Water condenses on the flat inner face of a vapour chamber and has to be drawn back towards the centre, also when the chamber stands on edge; 150 W boils off about 65 mg/s. The part that does this lies on a plate with seventeen raised cones, 4.7 mm wide at the foot, 34.5 mm from the centre lines at 12 mm pitch. The chamber's room is 85.6 mm across, with its corners cut away beyond 31.4 mm from the centre and one side cut back to 35.4 mm over a width of 33 mm. Brazing filler at the room's edge must not reach the part. Sixteen 5 mm pillars stand on it, each with about 31 N. It sees water at 75 °C and a 750 °C furnace. Quantity: 20,000 a year.

Fine pores pull harder, and copper suits both water and the furnace. I use woven copper mesh 200, sintered from plies to 65% pores. Its effective pore radius of 0.064 mm pulls about 2,000 Pa, while 82 mm of height on edge needs 780 Pa.

The thickness is 0.2 mm: the condensed water is spread over the whole face, and a thin layer leaves the vapour more room.

The outline follows the room but stays 1.6 mm inside it, because filler that ran into the mesh would clog it. Seventeen holes of 4.9 mm drop over the cones with 0.1 mm to spare all round, so the sheet locates itself. It is blanked flat, then sintered to its plate at 800 °C without filler.

CAD program (CadQuery, mm):

```python
"""Condenser wick."""

import cadquery as cq

PLATE_Y = 94
FIELD = 85.6
FIELD_R = 2.5
RELIEF, RELIEF_R = 31.4, 5  # from the centre to the corner reliefs
RECESS_X = 35.4
RECESS_W = 33
COLD_WICK_T = 0.2
WICK_INSET = 1.6
PILLAR_PITCH = 12
DIMPLE_ROW = 34.5
WICK_HOLE = 4.9
DIMPLES = [spot for i in range(-2, 3) for spot in
           ((i * PILLAR_PITCH, DIMPLE_ROW), (i * PILLAR_PITCH, -DIMPLE_ROW), (-DIMPLE_ROW, i * PILLAR_PITCH))]
DIMPLES += [(DIMPLE_ROW, i * PILLAR_PITCH) for i in (-2, 2)]

# The inset widens the reliefs and the recess, and their corner radii with them
reliefs = (
    cq.Workplane("XY")
    .rarray(2 * RELIEF + PLATE_Y, 2 * RELIEF + PLATE_Y, 2, 2)
    .rect(PLATE_Y + 2 * WICK_INSET, PLATE_Y + 2 * WICK_INSET)
    .extrude(COLD_WICK_T)
    .edges("|Z")
    .fillet(RELIEF_R + WICK_INSET)
)

recess = (
    cq.Workplane("XY")
    .box(FIELD, RECESS_W + 2 * WICK_INSET, COLD_WICK_T, centered=(False, True, False))
    .edges("|Z")
    .fillet(FIELD_R + WICK_INSET)
    .translate((RECESS_X - WICK_INSET, 0, 0))
)

result = (
    cq.Workplane("XY")
    .rect(FIELD - 2 * WICK_INSET, FIELD - 2 * WICK_INSET)
    .extrude(COLD_WICK_T)
    .cut(reliefs)
    .cut(recess)
    .edges("|Z and (>X or <X or >Y or <Y)")
    .fillet(FIELD_R - WICK_INSET)
    .faces(">Z")
    .workplane(origin=(0, 0, 0))
    .pushPoints(DIMPLES)
    .hole(WICK_HOLE)
)
```
